A toy robot's chest has a round push key in the middle of a ring of others, and 100,000 are needed a year. Measured along the key's axis from the top of the rubber dome that it stands on, the chest has a 17.2 mm hole, widening slightly inward, which ends inside in a flat ring, 19.7 mm across and 7.3 mm up. The chest's outer surface is about 11 mm up; the key must stand proud of it even when pressed. The dome's top is 4 mm across, pushes the key outward and gives 0.8 mm of travel. Children press it indoors, and the toy's worst press is 110 N.

The key has to slide freely, stay in the chest and press one small dome squarely. I mould it in ABS as a hollow cap, 17 mm across and 13 mm high, so it stands about 2 mm proud and still over 1 mm when pressed.

- A flange 18.4 mm across and 1 mm thick rests on the flat ring. It overlaps the hole by about 0.5 mm all round, so the dome can't push the key out.
- In the hole it has about 0.2 mm of room to each side.
- A central stem, 2.8 mm at its foot, carries the press to the dome. Under 110 N it sees 110 / 6.2 = 18 MPa. The crown round the stem is more heavily bent and must be tested.
- The side wall is 1.2 mm and the rim is rounded to 1.3 mm for the finger.
- The gate sits on the flange, which the chest hides.

The part in CadQuery (millimetres):

```python
"""Centre key."""

import cadquery as cq

CENTRE_KEY = 17
CENTRE_KEY_Y = (-51.5, -45.8)
KEY_FLANGE = (0.7, 1)
KEY_WALL = 1.2
KEY_STEM = 2.8
KEY_FOOT_Y = -38.5

diameter = CENTRE_KEY
levels = CENTRE_KEY_Y

face, flange = (KEY_FOOT_Y - y for y in levels)
radius, (lip, thick) = diameter / 2, KEY_FLANGE

inner_corner = (radius - KEY_WALL - 0.15, face - KEY_WALL - 0.7)
outer_corner = (radius - 0.1, face - 0.5)
crown = (radius / 3, face)

# A profile of (radius, height) points
profile = (
    cq.Sketch()
    .polygon(
        [
            (0, 0),
            (KEY_STEM / 2, 0),
            (KEY_STEM / 2 + 0.1, face - KEY_WALL - 0.3),
            inner_corner,
            (radius - KEY_WALL, flange - thick),
            (radius + lip, flange - thick),
            (radius + lip, flange),
            (radius, flange),
            outer_corner,
            crown,
            (0, face),
            (0, 0),
        ]
    )
)
for corner, rounding in ((inner_corner, 0.6), (outer_corner, 1.3), (crown, diameter / 2)):
    profile = (
        profile.reset()
        .vertices(cq.selectors.NearestToPointSelector((*corner, 0)))
        .fillet(rounding)
    )
profile.reset()

result = cq.Workplane("XZ").placeSketch(profile).revolve(360, (0, 0, 0), (0, 1, 0))
```
